The bow of a 1.6 m survey boat is a thin plastic hull with a deck bonded on top. This part ties the two sides of the hull together just behind the stem, under the deck joint. Datum: x aft from the stem head, z up from the hull's flat bottom.

- Bonds to the hull's inside at z 247, where the half-breadth is about 0 at x 7, 42 mm at x 45 and 84 mm at x 90.
- A joint strip bonded into the deck comes down onto it; the strip's underside is at z 252.
- The strip stops some millimetres short of the stem. That gap is filled with adhesive from above, and the adhesive must not run into the bow.
- A tow pulls the deck forward with 300 N at x 82.
- A pole socket stands behind, its front at x 146.
- Damp, salt air. 40 a year.

A flat plate does all three jobs: it holds the sides together, gives the strip a ledge, and floors the gap so that adhesive stays where it is poured. ABS sheet bonds well to the plastic hull, and a CNC router follows the hull's curve with no tooling. It must not be laser cut: ABS melts at the edge and gives off toxic fumes, hydrogen cyanide among them.

The 5 mm thickness fills the height from z 247 to the strip at 252. The outline is the hull's inside at the lower face, cut square. The hull flares upward, so the plate touches at its bottom edge and the adhesive fills the thin wedge above.

It ends at x 90, a little behind the tow point and 56 mm short of the pole socket. The edges bonded to the hull come to about 2 × 118 × 5 = 1,180 mm². If they took the whole tow, the shear would be 300 / 1,180 = 0.25 MPa. The plate therefore needs no screws, holes or ribs.

The model, in CadQuery:

```python
"""Breasthook. Ties the stem, carries the bow strip, and floors the gap ahead of it, which is filled with adhesive. Z = 0 here is the plate's underside, at z 247 in the boat."""

import math
import cadquery as cq

LENGTH, HALF_BEAM, QUARTER, ENTRY, CORNER = 1600, 381, 374, 1150, 16
SHEER = 260
WALL = 3
STATIONS = [0, 4, 16, 45, 110, 192, 290, 420, 590, 750, 900, 1100, 1300, 1460]
NOSE = 5
HULL_LINES = [(260, 0, 1600, 381, 374), (190, 22, 1594, 368, 366), (115, 70, 1588, 362, 362), (75, 130, 1584, 320, 345), (12, 260, 1580, 220, 300), (0, 400, 1578, 155, 250)]
FRAME_T = 5
GUNWALE = 15
BOW_STRIP = SHEER + 7
BREASTHOOK_L = 90


def half_breadth(x):
    return HALF_BEAM * (1 - max(0, 1 - (x + 5) / ENTRY) ** 3.2) - (HALF_BEAM - QUARTER) * (max(0, x - 1100) / 500) ** 2


def round_the_boat(side, z, stern, quarter):
    """A level line: one side, closed by the transom and mirrored."""
    r = CORNER
    side = side + [(stern - 3 * r, quarter + 0.6), (stern - 1.5 * r, quarter), (stern - 0.38 * r, quarter - 0.38 * r), (stern, quarter - 1.5 * r), (stern, quarter - 3 * r), (stern, quarter / 2), (stern, 0)]
    return [cq.Vector(x, y, z) for x, y in side[::-1]] + [cq.Vector(x, -y, z) for x, y in side[1:-1]]


def hull_line(z, stem, stern, beam, quarter):
    side = []
    for station in STATIONS:
        aft = max(0, 2 * station / LENGTH - 1) ** 2
        wide = half_breadth(station) * math.sqrt(1 - max(0, 1 - station / NOSE) ** 2)
        side.append((stem + station / LENGTH * (stern - stem), wide * ((1 - aft) * beam / HALF_BEAM + aft * quarter / QUARTER)))
    return round_the_boat(side, z, stern, quarter)


def skin(inset=0):
    """Hull, faired through its control lines and run on past the sheer; inset gives the room inside a wall."""
    lines = [hull_line(*row) for row in HULL_LINES]
    count, steps, wires = 14, [0.0], []

    def level(v):
        return [sum((p * (math.comb(5, k) * v ** k * (1 - v) ** (5 - k)) for k, p in enumerate(column)), cq.Vector()) for column in zip(*lines)]

    for a, b in zip(lines[0], lines[0][1:] + lines[0][:1]):
        steps.append(steps[-1] + (b - a).Length / LENGTH)
    for k in range(-1, count + 1):
        v = max(k / count, -0.04)
        row, ahead, moved = level(v), level(v + 0.001), []
        for i, p in enumerate(row):
            back, on, up = p - row[i - 1], row[(i + 1) % len(row)] - p, (ahead[i] - p).normalized()
            q = p - up.cross(back * (1 / back.Length ** 2) + on * (1 / on.Length ** 2)).normalized() * inset
            if k in (-1, count) and abs(up.z) > 0.01:  # the end lines stay level
                q = q + up * ((p.z + (inset if k > 0 else 0) - q.z) / up.z)
            elif k == count:
                q = p + cq.Vector(0, 0, inset)
            moved.append(q)
        wires.append(cq.Wire.assembleEdges([cq.Edge.makeSpline(moved, periodic=True, parameters=steps)]))
    return cq.Solid.makeLoft(wires)


def waterline(z):
    """The inside of the hull at a height, laid on Z = 0."""
    level = cq.Face.makePlane(4 * LENGTH, 4 * LENGTH, (0, 0, z), (0, 0, 1))
    return skin(WALL).intersect(level).Faces()[0].moved(cq.Location((0, 0, -z)))


hook = (
    cq.Workplane("XY")
    .newObject([waterline(BOW_STRIP - GUNWALE - FRAME_T)])
    .extrude(FRAME_T)
    .intersect(cq.Workplane("XY").box(BREASTHOOK_L, LENGTH, FRAME_T, centered=(False, True, False)))
)

result = hook
```
